The insert carries the blown-fuse lamp in a swinging carrier, closes the front of its bay from below, and gives the carrier a light catch at both ends of its 66 degree swing: 1 to 4 N at a handle 35 mm from the pivot. Distances are from the pivot axis: X forward, Y up, carrier shut.

The bay is 11.4 mm wide, from X -4.6 to 10.2, open at Y -4.2 and closed at Y 19. Side grooves run up it from X 1.5 to 3.9, with windows at Y 17.4 to 18.9. Lamp (4 x 10 mm) and resistor (2.4 x 6.3 mm) lie ahead of the grooves.

Behind them, two spring feelers with 1.4 mm holes at Y 8.8 and -2.6 touch the fuse with 1 N each. They carry 500 V between them when it has blown. Two fixed ribs of the housing stand below, their crests 13.1 mm from the axis, at X 4.2 and -6.9; the rear one leaves the middle 7.8 mm free. 300,000 a year.

Three jobs in one piece need a plastic that insulates, springs and can be heat-staked: flame-retardant PA6, injection-moulded.

A 1.8 mm web slides up the grooves. Two arms at its top carry barbs of 0.6 mm that snap into the windows. Studs of 1.3 mm take the feelers and are staked over them. A rib 0.8 mm high at each feeler's heel keeps it square and lengthens the leakage path between the two. Lamp and resistor leads pass through 1 mm holes.

A floor 1.3 mm thick shuts the bay from the web forward. The 6.4 mm behind the web stay open, and the lower feeler comes out there. From the floor's front edge hangs an apron, a leaf 0.8 mm thick that ends in a bead about 13.6 mm from the axis. The ribs at 13.1 mm therefore lift it by about 0.5 mm as it passes. The leaf's length and a 0.4 mm radius at its root keep the strain low, at an estimated 1.1 %. The bead is 11 mm wide, so it also meets the divided rear rib.

The model, in CadQuery:

```python
"""Indicator insert. Carries lamp and feelers, shuts the bay from the web forward, and ends in the springy apron that snaps over the shells' ribs.
X runs forward from the rail and Y up from the housing's middle: the pivot axis lies at X 41, Y -7.2."""

import cadquery as cq

PLAY = 0.2
FUSE_L = 38
FUSE_FOOT = -23.1
CHEEK = 7
CARRIER_FOOT = -11.4
BAY = 5.7
BAY_TOP = 11.8
WEB_X, WEB_T, ARM_ROOT, BARB_Y, BARB = 42.8, 1.8, 2.5, 10.4, 0.6
COVER_TOP, COVER_FOOT, COVER_END, LIP_Y, LIP_W = CARRIER_FOOT - 0.1, -12.8, 51.6, -17.8, 11
APRON_ROOT_R = 0.4
APRON_LINE = [(50.9, COVER_FOOT), (51.8, COVER_FOOT, 0.2), (50.3, -15.9, 8), (48.2, -17.55, 0.2), (48.5, -18.6, 0.35),
              (47.7, -19.15, 0.35), (46.85, -17.6, 0.4), (49.65, -15.4, 7)]  # ends in a bead, which drops behind a rib at each end of the swing
FEELER_T = 0.3
FOOT_W = 6.2
FOOT_L = 3.4
FEELER_GAP = 8
FEELER_MID = FUSE_FOOT + FUSE_L / 2
FENCE = 0.8  # a rib at each feeler's heel squares it and adds creepage across a blown fuse
STUD_D, STUD_HEAD, STUD_HEAD_H, STUD_Y = 1.3, 2.5, 0.6, (FEELER_GAP + FOOT_L) / 2
LEAD_D = 0.5
LEAD_Z = 2.2
FRONT = cq.Workplane("YZ", origin=(WEB_X, 0, 0))  # sketch in (Y, Z), extrude along X


def outline(corners):
    """A closed outline through (x, y) or (x, y, corner radius)."""
    points = [c[:2] for c in corners]
    sketch = cq.Sketch().polygon(points + points[:1])
    for x, y, radius in (c for c in corners if len(c) == 3):
        sketch = sketch.vertices(cq.selectors.NearestToPointSelector((x, y, 0))).fillet(radius).reset()
    return sketch


def box(x0, x1, y0, y1):
    return [(x0, y0), (x1, y0), (x1, y1), (x0, y1)]


def flipped(corners):
    """The same corners mirrored about the first axis, in the order that carries an outline on."""
    return [(x, -y, *radius) for x, y, *radius in reversed(corners)]


staked = True

edge, top = BAY - 0.3, BAY_TOP - 0.05
web = [(COVER_TOP - 0.5, edge), (BARB_Y, edge), (BARB_Y, edge + BARB), (BARB_Y + 0.3, edge + BARB), (top, edge - 0.1),
       (top, edge - 1), (ARM_ROOT, edge - 1, 0.5), (ARM_ROOT, edge - 2.1, 0.5), (top, edge - 2.1)]  # with two snap arms
studs = [(FEELER_MID + STUD_Y, 0), (FEELER_MID - STUD_Y, 0)]
leads = [(FEELER_MID + STUD_Y, LEAD_Z), (FEELER_MID - STUD_Y, -LEAD_Z)]

body = FRONT.placeSketch(outline(web + flipped(web))).extrude(WEB_T)
body = body.cut(FRONT.pushPoints(leads).circle(LEAD_D).extrude(WEB_T))

cover = (
    FRONT.polyline(box(COVER_FOOT, COVER_TOP + 0.1, -edge, edge)).close()
    .workplane(offset=COVER_END - WEB_X)
    .polyline(box(COVER_FOOT - 0.1, COVER_TOP, 0.1 - edge, edge - 0.1)).close()
    .loft(ruled=True)
)
body = body.union(cover)

# pads take up the draft of the carrier's guides
for side in (1, -1):
    pad = cq.Workplane().box(WEB_T + 2 * PLAY, 2, 1.2)
    body = body.union(pad.translate((WEB_X + WEB_T / 2, COVER_TOP + 0.8, side * (edge - 0.7))))

apron = cq.Workplane().placeSketch(outline(APRON_LINE)).extrude(CHEEK - 0.1, both=True)
body = body.union(apron)
body = body.edges(cq.selectors.NearestToPointSelector((*APRON_LINE[0], 0))).fillet(APRON_ROOT_R)
for side in (1, -1):
    notch = cq.Workplane().box(6, 2, 2)
    body = body.cut(notch.translate((APRON_LINE[3][0], LIP_Y - 1, side * (LIP_W / 2 + 1))))

fences = (
    cq.Workplane("YZ", origin=(WEB_X, FEELER_MID, 0))
    .rarray(FEELER_GAP - FENCE - 0.1, 1, 2, 1)
    .rect(FENCE, FOOT_W + 2)
    .extrude(-FENCE)
)
body = body.union(fences)

stud_l = FEELER_T + STUD_HEAD_H * (1 if staked else (STUD_HEAD / STUD_D) ** 2)
body = body.union(FRONT.pushPoints(studs).circle(STUD_D / 2).extrude(-stud_l))
if staked:
    heads = (
        cq.Workplane("YZ", origin=(WEB_X - FEELER_T, 0, 0))
        .pushPoints(studs)
        .circle(STUD_HEAD / 2)
        .extrude(-STUD_HEAD_H)
    )
    body = body.union(heads)

result = body
```
